A roller chain runs 1.1 m along the inside of a robot's boom to tilt its forearm. The lower strand is the slack one. It sags and slaps on the boom's steel flange when the vehicle drives. We want a support under it.

Datums are the flange's upper face and the inner face of the web beside it. The flange ends 23 mm from the web. The chain is an 08B with 11.8 mm high side plates, centred 19.5 mm from the web. At the support's middle the plates' lower edge runs 8.1 mm above the flange, and it falls 0.9 mm per 100 mm toward the nose. The front sprocket's axis lies 720 mm ahead of that middle. Two 5.5 mm holes, 40 mm apart along the boom and 15 mm from the web, take M5 × 10 screws from below through 3.5 mm of steel.

Stay within 32 mm of the web. The strand weighs 0.8 kg and travels 74 mm at under 10 mm/s. Oil and rain get in. Five a year.

Slow travel and a few newtons call for a quiet, slippery material rather than a hard one. Acetal slides on steel, is not harmed by chain oil and takes up little water. I mill the shoe from stock in two set-ups.

Its height is 7.8 mm. The strand comes lowest toward the nose, about 7.9 mm above the flange at the front of the shoe's flat top, so the taut chain just clears and any sag at the shoe is carried at once. The shoe is 70 mm long, and over the last 10 mm at each end the top drops 3 mm, so that a link's edge cannot catch in either direction.

The shoe alone does not end the slapping. Ahead of its flat top 695 mm of chain hang free, and the gap to the flange shrinks to about 1.5 mm at the front sprocket. At 7 N/m that length needs about 100 N of pull to stay clear, which less than 0.1 mm of slack takes away. So I ask the boom's designer to have the flange lined under the free strand before the chain goes in, with self-adhesive polyethylene strip 0.5 mm thick and 25 mm wide, laid from 3 mm off the web. It takes 685 mm from the shoe to below the front sprocket's axis, where 1 mm stays free under the chain, and 345 mm from the shoe back to below the rear one's. It stands out 5 mm past the flange's edge, and keeps its backing there. The outer row of side plates runs just beyond that edge, and on a narrower strip the chain would tip over it onto steel. The strip stops at the shoe's ends, so the shoe stands on bare steel and its height is reckoned from there. Without the strip the strand would still slap on the flange.

The 24 mm width supports both rows of side plates and keeps 3 mm away from the web, clear of the bend. Its other side stands out 4 mm past the flange's edge, which is harmless under a few newtons.

Two M5 threads run through it from below. The screws enter by 6.5 mm and so end 1.3 mm under the running face.

The model, in CadQuery:

```python
"""Chain shoe. Bears on the side plates of the lower strand.

x runs along the boom toward the nose, from the shoe's middle; y is the height above the flange.
z = 0 is the side 27 mm from the web, and z runs toward the web.
"""

import math
import cadquery as cq

DRIVE_CHAIN = (12.7, 8.5, 7.75, 11.8)
BOOM_L = 1000
BOOM_H = 96
BOOM_T = 2
TAIL_X = -100
BOOM_CHAIN = DRIVE_CHAIN
BOOM_TEETH = (14, 19)
SHOE_X = 280
SHOE_L = 70
SHOE_W = 24
SHOE_SCREW = 20


def sin(degrees):
    return math.sin(math.radians(degrees))


def pitch_radius(chain, teeth):
    return chain[0] / 2 / sin(180 / teeth)


small, large = (pitch_radius(BOOM_CHAIN, teeth) for teeth in BOOM_TEETH)
strand = small + (large - small) * (SHOE_X + SHOE_L / 2 - TAIL_X) / (BOOM_L - TAIL_X) + BOOM_CHAIN[3] / 2
high = round(BOOM_H / 2 - BOOM_T - strand, 1)
shoe = (
    cq.Workplane("XY")
    .polyline([(-SHOE_L / 2, 0), (SHOE_L / 2, 0), (SHOE_L / 2, high - 3), (SHOE_L / 2 - 10, high), (10 - SHOE_L / 2, high), (-SHOE_L / 2, high - 3)])
    .close()
    .extrude(SHOE_W)
    .copyWorkplane(cq.Workplane("XZ"))
    .pushPoints([(-SHOE_SCREW, SHOE_W / 2), (SHOE_SCREW, SHOE_W / 2)])
    .hole(5)
)

result = shoe
```
